Under the robot's clear dome a figurine stands inside a crown of twelve upright spikes, purely for looks. We'd like them at least 10 mm tall above the floor they come through. Hands get in there when the dome is off, so they mustn't prick.

That floor is 1.3 mm thick and has twelve 3 mm holes on a 24.3 mm radius, 30° apart. Beneath it is a gap of 1.2 mm to the next case, free between radii 21.1 and 27.6. The floor is screwed down after the spikes are in. The spikes must stay put when someone pulls at them, and fitting them should be one quick step. 10,000 sets a year.

Twelve separate spikes would mean twelve fittings and twelve things to pull out. Here they stand on one flat ring, moulded with them in ABS. The ring goes in from below, and the floor traps it.

The ring is 1.2 mm thick, which fills the gap, and 4 mm wide, from radius 22.3 to 26.3. That keeps it clear of the neighbours on both sides.

Each spike is 2.8 mm across at its root, 0.1 mm clear of the hole all round, so all twelve find their holes together. Above the floor it tapers over 11.2 mm to a 1 mm tip, rounded by 0.3. The blunt tip doesn't prick, and the plastic fills it more surely than a sharp point. The taper is also the draft: the mould parts at the ring's flat underside and opens straight.

CAD program (OpenSCAD, mm):

```openscad
// Spike ring. Heights count from 7.7 mm below its underside, which lies on the next case at MODULE_HEIGHT; the floor's top is at FLOOR_Z.

$fn = 96;

MODULE_HEIGHT = 7.7;
FLOOR_Z = 10.2;
FLOOR_THICK = 1.3;

SPIKES = 12;
SPIKE_R = 24.3;
SPIKE_D = 2.8;
SPIKE_TIP_D = 1.0;  // the tips are blunt enough to fill
SPIKE_TOP = 21.4;
SPIKE_RING_HALF = 2.0;
SPIKE_FILLET = 0.3;

top = FLOOR_Z - FLOOR_THICK;
eps = 0.01;

module spike() {
    // the flank's lean from the vertical, and the centre of the tip's rounding
    lean = atan((SPIKE_D / 2 - 0.05 - SPIKE_TIP_D / 2) / (SPIKE_TOP - FLOOR_Z));
    fillet_r = SPIKE_TIP_D / 2 - SPIKE_FILLET * tan((90 - lean) / 2);
    fillet_z = SPIKE_TOP - SPIKE_FILLET;
    steps = 16;

    rotate_extrude()
        polygon(concat(
            [
                [0, top - eps],
                [SPIKE_D / 2, top - eps],
                [SPIKE_D / 2, top],
                [SPIKE_D / 2 - 0.05, FLOOR_Z]
            ],
            [for (i = [0 : steps])
                let (a = lean + (90 - lean) * i / steps)
                [fillet_r + SPIKE_FILLET * cos(a), fillet_z + SPIKE_FILLET * sin(a)]],
            [[0, SPIKE_TOP]]
        ));
}

module spike_ring() {
    rotate_extrude($fn = 192)
        polygon([
            [SPIKE_R - SPIKE_RING_HALF, MODULE_HEIGHT],
            [SPIKE_R + SPIKE_RING_HALF, MODULE_HEIGHT],
            [SPIKE_R + SPIKE_RING_HALF - 0.05, top],
            [SPIKE_R - SPIKE_RING_HALF + 0.05, top]
        ]);

    for (k = [0 : SPIKES - 1])
        rotate([0, 0, k * 360 / SPIKES])
            translate([SPIKE_R, 0, 0])
                spike();
}

spike_ring();
```
